An over-centre coil spring throws the blades of a 60 A switch; this piece guides it and passes its thrust to a 10 mm drive pin. The pin runs 28 mm from the drive shaft's centre, 64° to either side of the line to a fixed post 135 mm away, which is 22 mm across with a 15 mm cross hole. The spring (16 mm outside, 11 mm bore, 104 mm free, 8.8 N/mm) bears on the post through a washer of 10.5 mm bore, 2 mm thick, and must give 175 N at both ends of travel. At the pin there are 3.8 mm between two discs of 38 mm radius, and a 17 mm stop post stands at 23 mm radius, 42° beyond one end of travel. The spring is fitted by hand, already compressed. Dry hall, 8,000 operations, 1,500 a year.

From pin to post is 125.3 mm at the ends of travel and 107 mm at dead centre. For 175 N the spring must be 84.3 mm long, so its seat lies 125.3 - 11 - 2 - 84.3 = 28 mm from the pin. At dead centre it is then 66 mm long and gives 38 x 8.8 = 335 N. The 28 mm head also holds the coils just outside the discs.

The head is 17 mm wide. That gives the spring a 3.75 mm shoulder on each side, leaves 3.4 mm round the 10.2 mm eye, and passes the stop post with 1.9 mm to spare. The shank only guides: at 9.5 x 3 its diagonal is 10 mm, which slides through the washer. Reaching 138 mm from the eye's centre, it never leaves the post.

A wire through the 3 mm hole, 27 mm from the far end, cages the spring 5 mm shorter than fitted, so it goes in without force. All of this is one flat outline, laser-cut from 3 mm S355 and zinc-plated.

The part in build123d (millimetres):

```python
"""Spring rod."""

from math import cos, radians, sin
from build123d import *

PLATE = 3
PLAY = 0.2
PIN_R = 28
ROTOR_SWING = 50
PICK_UP = 14
DISC_SWING = 2 * (ROTOR_SWING + PICK_UP)
PIN_ANGLE = 180 - DISC_SWING / 2
POST_AT = Vector(-135, 0)
POST_D = 22
ROD_HEAD = 28
ROD_EYE = 17
ROD_PIN = 10
ROD_L = 138
ROD_W = 9.5
SEAT_T = 2


def polar(r, angle):
    return Vector(r * cos(radians(angle)), r * sin(radians(angle)))


DRIVE_PIN = polar(PIN_R, PIN_ANGLE)
SPRING_L = (POST_AT - DRIVE_PIN).length - ROD_HEAD - POST_D / 2 - SEAT_T


def patch(x0, x1, y0, y1):
    with BuildSketch() as area:
        with Locations(((x0 + x1) / 2, (y0 + y1) / 2)):
            Rectangle(abs(x1 - x0), abs(y1 - y0))
    return area.sketch


def arm(start, end, width):
    with BuildSketch() as area:
        SlotCenterPoint((Vector(start) + Vector(end)) / 2, end, width)
    return area.sketch


with BuildPart() as rod:
    with BuildSketch():
        Circle(ROD_EYE / 2)
        add(patch(0, ROD_HEAD, -ROD_EYE / 2, ROD_EYE / 2))
        add(arm((0, 0), (ROD_L - ROD_W / 2, 0), ROD_W))
    extrude(amount=PLATE / 2, both=True)
    Hole((ROD_PIN + PLAY) / 2)
    with Locations((ROD_HEAD + SPRING_L - PLATE / 2, 0)):  # a wire through it cages the spring for fitting
        Hole(PLATE / 2)

result = rod.part
```
